We need the moving blade of a cut-off station that shears stainless strip, 0.5 x 605 mm, 450 MPa in shear strength, oiled. The burr may be 0.05 mm at most, and the edge should last 150,000 press strokes between regrinds; it cuts on one in nine.

The blade hangs under a ram. Taking the cutting plane as x = 0, with x downstream, the ram offers a flat seat and a shoulder 5 mm deep at x = 40. The seat has five M10 threads, 20 mm deep, in a row at x = 20, spaced 126 mm apart about the middle of the blade's length. With the ram raised, the seat is 53 mm above the die face. The strip then passes underneath with its top 6.5 mm above that face, and the blade must leave 12 mm free.

The ram comes down 17.5 mm. The fixed blade's edge is level with the die face, 616 mm long, 0.04 mm from the cutting plane. The blade moves through a window 628 mm long. The ram is built for a cutting force of 15 kN. One per tool, four a year.

A square edge would need 605 x 0.5 x 450 = 136 kN, far above the 15 kN allowed. The edge is therefore raked by 4 mm over its 616 mm and cuts progressively. The force falls to t²τ / (2 tan α) = 0.25 x 450 / (2 x 4/616), about 8.7 kN.

The stroke limits the rake. The lowest corner starts 12 mm above the die face and ends 5.5 mm below it, so the high end still passes the fixed blade by 1.5 mm. A rake of 6 mm would leave the last of the strip uncut.

The blade is 41 mm tall at its low corner and 40 mm wide, filling the space from the cutting plane to the shoulder, which takes the side thrust. The underside also rises 3 mm away from the edge, so the edge meets the strip first.

D2 at 60 HRC holds the edge. The blade is milled, hardened and ground, with plain faces that are easy to regrind. Five M10 screws enter from below, their heads sunk clear of the sloping underside.

CAD program (build123d, mm):

```python
"""Upper blade. Origin in the middle of its length and width, level with the low corner; the cutting plane is at x = -20."""

from collections import namedtuple
from build123d import *

Metric = namedtuple("Metric", "pitch clear cbore head key")
M = {4: Metric(0.7, 4.5, 8, 7, 3), 6: Metric(1, 6.6, 11, 10, 5), 8: Metric(1.25, 9, 15, 13, 6),
     10: Metric(1.5, 11, 18, 16, 8), 12: Metric(1.75, 13.5, 20, 18, 10), 16: Metric(2, 17.5, 26, 24, 14),
     20: Metric(2.5, 22, 33, 30, 17), 24: Metric(3, 26, 40, 36, 19), 36: Metric(4, 39, 58, 54, 27)}
BLADE_L = 616
BLADE_W = 40
RAKE = 4
BLADE_BEVEL = 3
BLADE_SEAT = 5
TUNNEL_H = 12
BRIDGE_T = 30
RAM_STROKE = 18
TOOTH_PITCH = 63
UPPER_BLADE_H = BRIDGE_T - TUNNEL_H + RAM_STROKE + BLADE_SEAT
BLADE_SCREW_Y = [k * 2 * TOOTH_PITCH for k in range(-2, 3)]
UPPER_CBORE = 17
Holes = namedtuple("Holes", "places d depth cbore tap fit below", defaults=(None, None, False, False, False))


def screw_holes(places, size, sunk, below=False):
    return Holes(places, M[size].clear, cbore=(M[size].cbore, sunk), below=below)


UPPER_BLADE_HOLES = [screw_holes([(0, y) for y in BLADE_SCREW_Y], 10, UPPER_CBORE, below=True)]
UP = (Align.CENTER, Align.CENTER, Align.MIN)
FLIPPED = (180, 0, 0)


def tapped(size, depth, pitch=None):
    """Threads at the current places; a blind one is drilled three pitches deeper."""
    pitch = pitch or M[size].pitch
    Hole(size / 2, depth)
    if depth:
        Hole((size - pitch) / 2, depth + 3 * pitch)


def drill(table, top):
    """Cuts a hole table into a plate that lies between z = 0 and top."""
    for row in table:
        with Locations(*[Location((x, y, 0), FLIPPED) if row.below else (x, y, top) for x, y in row.places]):
            if row.cbore:
                CounterBoreHole(row.d / 2, row.cbore[0] / 2, row.cbore[1], row.depth or top)
            if row.tap:
                tapped(row.d, row.depth)
            elif not row.cbore:
                Hole(row.d / 2, row.depth or top)


BLADE_FACE = Plane((-BLADE_W / 2, -BLADE_L / 2, 0), z_dir=(-BLADE_BEVEL / BLADE_W, -RAKE / BLADE_L, 1))

with BuildPart() as piece:
    Box(BLADE_W, BLADE_L, UPPER_BLADE_H, align=UP)
    drill(UPPER_BLADE_HOLES, UPPER_BLADE_H)
    split(bisect_by=BLADE_FACE)

result = piece.part
```
